Requirements for the soft end of a robotic thumb, the surface that meets the fingers in a pinch. Datum: the tip joint's axis; y to the back, z toward the end.

- The metal tip offers a sloping seat with corners at (y, z) = (-7, 6.2), (0.5, 6), (7.5, 11.5), (12.6, 20.5) and (15.6, 33), the three inner ones rounded to 4, 9 and 14 mm. Everything in front of and above it is free for this part.
- A pocket in the seat, 7 mm wide from z = 13 to 21, with its floor at y = 13.8, may be used for hold.
- Flush with the metal at the seat's edge: the tip is 17.6 mm wide at z = 6, 16 mm at z = 18 and 11.8 mm at z = 27.
- Room: y from -8, z up to 36.
- Pinch force 12 N near (2, 21), in any direction along the surface.
- Must not peel or turn; permanent.
- Dry rooms. 2,000 a year.

A pinch works best when the surface gives and wraps the object, so the whole front and end of the thumb is one solid silicone moulding. At z = 18 it is about 11 mm deep from front to seat. It rounds off at z = 31.9 and carries on the metal tip's outline, so no step shows at the joint.

Twelve newtons along the surface load the glued slope in shear and pull at its edge. Primed silicone adhesive carries both. The bond is about 35 mm long and 14 mm wide on average, so the shear is 12 / 490 = 0.02 MPa. The force acts about 9.5 mm from the seat; sideways, the worst way, it pulls at the edge with 12 × 9.5 / (35 × 14² / 6) = 0.1 MPa. Such a bond holds about 1 MPa. A peg on the back fills the pocket: about 7 × 8 mm, and because the seat slopes, from about 1 mm deep at its upper end to 5.4 mm at its lower. It places the pad, keeps it from turning while the adhesive cures, and backs the bond afterwards; soft as it is, and shallow at its upper end, it is not counted on for the shear. The moulding is 0.05 mm smaller than its seat for the adhesive, and the peg tapers so that it enters easily.

Fourteen grooves, 0.6 mm wide and 0.3 mm deep at 1.6 mm pitch, cross the gripping face.

The part in CadQuery (millimetres):

```python
"""Thumb tip pad."""

import math
import cadquery as cq

DRAFT = 0.7  # degrees, on castings
LEAN = math.tan(math.radians(DRAFT))
RIB_GROOVE, RIB_DEPTH, BOND = 0.6, 0.3, 0.05
ROWS = [(-7, -8.6, 8.6, -3.6, 15.2, 4, 2.8, 8), (0, -8.8, 8.8, -4.4, 15.3, 3.6, 2.8, 8), (6, -8.8, 8.8, -4.2, 15.4, 3, 2.7, 8), (12, -8.6, 8.6, -2.6, 15.6, 2.5, 2.5, 8),
        (18, -8, 8, 0.2, 15.9, 2.3, 2.4, 9), (23, -7.1, 7.1, 3.6, 16.2, 2.2, 2.3, 10.6), (27, -5.9, 5.9, 7, 16.4, 2.2, 2.2, 12.2), (29.8, -4.4, 4.4, 10, 16.4, 2.1, 2.1, 13.4),
        (31.3, -2.7, 2.7, 12.2, 16, 2, 2, 14.2), (31.9, -0.9, 0.9, 13.9, 15.3, 2, 2, 14.6)]
SEAT = [(-7, 6.2), (0.5, 6, 4), (7.5, 11.5, 9), (12.6, 20.5, 14), (15.6, 33)]
RIBS = (7.4, 30.6, 1.6)  # start, end, pitch
KEY = (7, 13, 21, 13.8)  # wide, low, high, floor
FAR = 60  # past the edge of any small piece


def over(edge):
    """All that lies above an edge with corners (y, z) or (y, z, radius)."""
    corners = [(-FAR, edge[0][1]), *edge, (FAR, edge[-1][1])]
    side = cq.Workplane("YZ").moveTo(-FAR, 2 * FAR).lineTo(*corners[0])
    for before, here, after in zip(corners, edge, corners[2:]):
        if len(here) == 2:
            side = side.lineTo(*here)
            continue
        p, r = cq.Vector(*here[:2]), here[2]
        a = (cq.Vector(*before[:2]) - p).normalized()
        b = (cq.Vector(*after[:2]) - p).normalized()
        half = math.acos(a.dot(b)) / 2
        start, end = p + a * (r / math.tan(half)), p + b * (r / math.tan(half))
        middle = p + (a + b).normalized() * (r / math.sin(half) - r)
        side = side.lineTo(start.x, start.y).threePointArc((middle.x, middle.y), (end.x, end.y))
    return side.lineTo(*corners[-1]).lineTo(FAR, 2 * FAR).close().extrude(FAR, both=True)


def section(z, x0, x1, y0, y1, n, mid):
    """A full oval at height z, widest at y = mid, from where both halves lean in. n: (front, back), 2 an ellipse, 6 nearly square."""
    x, half, edges = (x0 + x1) / 2, (x1 - x0) / 2, []
    for deep, power in zip((y0 - mid, y1 - mid), n):
        lean = min(2 * LEAN * abs(deep), 0.6 * half)
        turns = [k * math.pi / 400 for k in range(401)]
        rise = [abs(math.sin(t)) ** (2 / power) if 0 < k < 400 else 0 for k, t in enumerate(turns)]
        fine = [cq.Vector(x + (half - lean * r) * math.copysign(abs(math.cos(t)) ** (2 / power), math.cos(t)), mid + deep * r, z) for t, r in zip(turns, rise)]
        run = [0]
        for a, b in zip(fine, fine[1:]):
            run.append(run[-1] + (b - a).Length)
        points = [fine[0]]
        for k in range(1, 14):
            s = run[-1] * k / 14
            i = sum(r <= s for r in run) - 1
            points.append(fine[i] + (fine[i + 1] - fine[i]) * ((s - run[i]) / (run[i + 1] - run[i])))
        points.append(fine[-1])
        ways = [cq.Vector(-2 * lean, way * deep, 0).normalized() * (run[-1] / 14) for way in (1, -1)]
        edges.append(cq.Edge.makeSpline(points, tangents=ways, parameters=list(range(15)), scale=False))
    return cq.Wire.assembleEdges(edges)


def even(rows, count):
    """Rows at even steps, on curves that pass through the given ones without overshoot."""
    steps = [math.hypot(b[0] - a[0], max(abs(v - u) for u, v in zip(a[1:5], b[1:5]))) for a, b in zip(rows, rows[1:])]
    rates = [[(v - u) / h for u, v in zip(a, b)] for a, b, h in zip(rows, rows[1:], steps)]
    slopes = [rates[0], *([2 * p * q / (p + q) if p * q > 0 else 0 for p, q in zip(a, b)] for a, b in zip(rates, rates[1:])), rates[-1]]
    out = []
    for i in range(count):
        s, k = i * sum(steps) / (count - 1), 0
        while k < len(steps) - 1 and s > steps[k]:
            s, k = s - steps[k], k + 1
        t, h = s / steps[k], steps[k]
        out.append([(1 + 2 * t) * (1 - t) ** 2 * a + t * (1 - t) ** 2 * h * p + t * t * (3 - 2 * t) * b + t * t * (t - 1) * h * q for a, b, p, q in zip(rows[k], rows[k + 1], slopes[k], slopes[k + 1])])
    return out


def skin(rows, wall=0, count=16):
    """A smooth solid along z through rows (z, x0, x1, y0, y1, front fullness, back fullness, widest line); with a wall, the room inside it."""
    rows = even(rows, count)
    near = [(rows[max(k - 1, 0)], rows[min(k + 1, count - 1)]) for k in range(count)]
    wires = []
    for row, (a, b) in zip(rows, near):
        sizes = [row[i] + wall * min(math.hypot(1, (b[i] - a[i]) / (b[0] - a[0])), 1.7) * (1 if i % 2 else -1) for i in range(1, 5)]
        wires.append(section(row[0], *sizes, row[5:7], row[7]))
    return cq.Workplane(obj=cq.Solid.makeLoft(wires))


def grooves(floor, start, end, pitch):
    """The grooves between a pad's ribs, square to z and down to the solid floor."""
    count = int((end - start) / pitch)
    first = (start + end - (count - 1) * pitch - RIB_GROOVE) / 2
    slabs = (
        cq.Workplane("XY", origin=(0, 0, first))
        .pushPoints([(0, 0, k * pitch) for k in range(count)])
        .box(FAR, FAR, RIB_GROOVE, centered=(True, True, False))
    )
    return slabs.cut(floor, clean=False)


def pad_key(key, less=0):
    """The pocket in the pad's seat, and with less the peg that fills it."""
    wide, low, high, floor = key
    plan = cq.Sketch().rect(high - low - 2 * less, wide - 2 * less).vertices().fillet(1.5)
    return (
        cq.Workplane("ZX", origin=(0, floor - 7, (low + high) / 2))
        .placeSketch(plan)
        .extrude(7 - less, taper=2)
    )


pad = skin(ROWS).intersect(over(SEAT).translate((0, -BOND, BOND)).union(pad_key(KEY, BOND)))
pad = pad.cut(grooves(skin(ROWS[:-1], RIB_DEPTH), *RIBS), clean=False)

result = pad
```
